Design the rotating link between a robot's forearm-roll reducer and its wrist housing. Zero is the reducer's output face; z runs toward the wrist.

- Reducer: 54 mm output register; twelve M3 threads on a 40 mm circle; a 3 mm pin on that circle, midway between two threads. Its fixed body is 64 mm across and reaches z = −3. Its fixed flange, 84 mm across, lies at z = −13. Screw heads on it reach 79.5 mm across and z = −10.
- An 18 mm lead tube is bonded in on the axis.
- Wrist housing: starts at z = 83, 92 mm across, with an 80 mm bore 21 mm deep. Four radial M5 × 12 countersunk screws, 90° apart, enter at z = 94, with their head tops 45.3 mm from the axis. A 5 mm radial pin goes midway between two.
- Inside, a lead coil opens to 69 mm across. Two ties at z = 96, opposite each other, need 5 mm holes.
- Angles about z, from x toward y: one reducer thread at 0° and the reducer's pin at 15°; one housing screw at 0° and the housing's pin at 225°; the ties at 70° and 250°; the zero mark on the fixed side at 90°.

Peak loads: 57 N m bending, 43 N m roll. Quantity 60 a year.

Everything here is round about one axis, so the neck is turned from 6061-T6 bar, and its cross holes are drilled in a jig.

The coil sets the bore: 70 mm, from z = 10 to the end. The 80 mm housing bore then leaves a spigot wall of 5 mm, which has room for about six turns of M5 thread. But the tips of M5 × 12 screws would stand 1.7 mm inside the bore, where the opened coil would chafe on them. So the wrist housing's designer is asked to fit M5 × 10 instead, which end 0.3 mm short of the bore and still hold by five full turns. The holes in both pieces suit them. Strength asks far less: 57,000 / 20,800 mm³ = 2.7 MPa before the cross holes. The spigot is 20 mm long and 0.02 mm under size, so that it locates without rocking.

A 10 mm web at the reducer end takes the twelve M3 screws and the clocking pin. Roll torque puts 43 / (12 × 0.02) = 179 N on each. A shallow 54 mm recess centres the web.

A skirt reaches back to z = −12, 1 mm short of the fixed flange. Its 80.6 mm bore clears the screw heads. Outside, the tube narrows from 84 mm to about 80.5, then widens to 92 to meet the housing. A drilled spot marks zero.

The part in FreeCAD (millimetres):

```python
"""Neck. Here the reducer's output face is at z = 102, and z runs toward the wrist."""

import math
import FreeCAD as App
import Part
from FreeCAD import Vector

CLEAR = {2.5: 2.9, 3: 3.4, 4: 4.5, 5: 5.5, 6: 6.6, 8: 9, 10: 11}
TIGHT = -0.02
LEAD = 0.5  # lead-in chamfers
MARK = (3, 1.5)  # zero marks: diameter, depth


def ring(pcd, count, start=0):
    return [(pcd / 2 * math.cos(a), pcd / 2 * math.sin(a)) for a in (math.radians(start + 360 * k / count) for k in range(count))]


def under(points, z=0):
    return [(Vector(x, y, z), Vector(0, 0, 1)) for x, y in points]


def outline(corners):
    """A face from corners (radius, z); a third number is a chamfer there, or a radius if it is negative."""
    points, spans = [Vector(c[0], 0, c[1]) for c in corners], []
    for k, (corner, here) in enumerate(zip(corners, points)):
        size = corner[2] if len(corner) > 2 else 0
        back, ahead = (points[k - 1] - here).normalize(), (points[(k + 1) % len(points)] - here).normalize()
        half = back.getAngle(ahead) / 2
        reach = size if size >= 0 else -size / math.tan(half)
        middle = here + (back + ahead).normalize() * (size - size / math.sin(half)) if size < 0 else None
        spans.append((here + back * reach, middle, here + ahead * reach))
    edges = []
    for (start, middle, end), following in zip(spans, spans[1:] + spans[:1]):
        if (end - start).Length > 1e-6:
            edges.append(Part.LineSegment(start, end).toShape() if middle is None else Part.Arc(start, middle, end).toShape())
        if (following[0] - end).Length > 1e-6:
            edges.append(Part.LineSegment(end, following[0]).toShape())
    return Part.Face(Part.Wire(edges))


def turned(profile):
    """Revolves a profile of (radius, z) about z."""
    return outline(profile).revolve(Vector(0, 0, 0), Vector(0, 0, 1), 360)


def hole(places, d, depth):
    """Tools for holes at places given as (mouth, direction into the part)."""
    return [Part.makeCylinder(d / 2, depth, mouth, way) for mouth, way in places]


def zero_mark(way, point):
    """A drilled spot, with the drill's point. Each axis has one on either side of its seam, and they line up at its zero."""
    d, depth = MARK
    spot = Part.makeCylinder(d / 2, depth + 1, point + way, -way)
    return spot.fuse(Part.makeCone(d / 2, 0.05, 0.29 * d, point - way * depth, -way))


class GEAR_4:
    flange_z = (-20, -13)
    body = 64
    out = 54
    out_holes = ring(40, 12)
    out_m = 3
    pin = 3


OUT_PIN_PLAY = 0.1
LINER_4 = (18, 1, 75)
HOUSING_X = (-48, 70)
J4_DECK_T = 12
J4_SEAT = HOUSING_X[1] + J4_DECK_T
J4_OUT = J4_SEAT - GEAR_4.flange_z[0]
NECK_ROOT, NECK_WAIST, NECK_END, NECK_BORE, NECK_WEB = (42, 107), (39, 135), (46, 185), 70, 10
NECK_SPIGOT, NECK_SCREW_X = (80, 20), 196
NECK_PLAY, NECK_SKIRT, NECK_PIN_ANGLE = 0.02, 80.6, 225
NECK_TIE_HOLE = 5
NECK_TIE_X = 198
NECK_TIE_ANGLE = 250


def out_pin(gear):
    """Midway between two output screws."""
    turn = App.Rotation(Vector(0, 0, 1), 180 / len(gear.out_holes))
    spot = turn.multVec(Vector(*gear.out_holes[0], 0))
    return [(spot.x, spot.y)]


NECK_START, NECK_TIP, NECK_FLOOR = J4_OUT + GEAR_4.flange_z[1] + 1, NECK_END[1] + NECK_SPIGOT[1], J4_OUT + NECK_WEB
NECK = [(LINER_4[0] / 2 + 0.03, J4_OUT), (GEAR_4.out / 2, J4_OUT), (GEAR_4.out / 2, J4_OUT - 2, 0.3), (GEAR_4.body / 2 + 1, J4_OUT - 2), (GEAR_4.body / 2 + 1, J4_SEAT + 11), (NECK_SKIRT / 2, J4_SEAT + 11),
        (NECK_SKIRT / 2, NECK_START), (NECK_ROOT[0], NECK_START, LEAD), (*NECK_ROOT, -100), (*NECK_WAIST, -170), (*NECK_END, LEAD), ((NECK_SPIGOT[0] - NECK_PLAY) / 2, NECK_END[1]),
        ((NECK_SPIGOT[0] - NECK_PLAY) / 2, NECK_TIP, 1), (NECK_BORE / 2, NECK_TIP, LEAD), (NECK_BORE / 2, NECK_FLOOR), (LINER_4[0] / 2 + 0.03, NECK_FLOOR)]


def neck_screws(radius, count=4, start=0):
    """Square to the forearm, drawn along z."""
    return [(Vector(x, y, NECK_SCREW_X), Vector(-x, -y, 0)) for x, y in ring(2 * radius, count, start)]


def neck_pin(radius):
    return neck_screws(radius, 1, NECK_PIN_ANGLE)


def neck_ties(radius):
    return [(Vector(x, y, NECK_TIE_X), Vector(-x, -y, 0)) for x, y in ring(2 * radius, 2, NECK_TIE_ANGLE)]


neck = turned(NECK)
neck = neck.cut(hole(under(GEAR_4.out_holes, J4_OUT), CLEAR[GEAR_4.out_m], NECK_WEB))
neck = neck.cut(hole(neck_screws(NECK_SPIGOT[0] / 2), 5, (NECK_SPIGOT[0] - NECK_BORE) / 2 + 1))  # for M5 x 10: longer screws would reach the coil
neck = neck.cut(hole(under(out_pin(GEAR_4), J4_OUT), GEAR_4.pin + OUT_PIN_PLAY, NECK_WEB))
neck = neck.cut(hole(neck_pin(NECK_SPIGOT[0] / 2), 5 + TIGHT, (NECK_SPIGOT[0] - NECK_BORE) / 2 + 1))
neck = neck.cut(hole(neck_ties(NECK_SPIGOT[0] / 2), NECK_TIE_HOLE, (NECK_SPIGOT[0] - NECK_BORE) / 2 + 1))
neck = neck.cut(zero_mark(Vector(0, 1, 0), Vector(0, NECK_ROOT[0], NECK_START + 6)))

result = neck
Part.show(result)
```
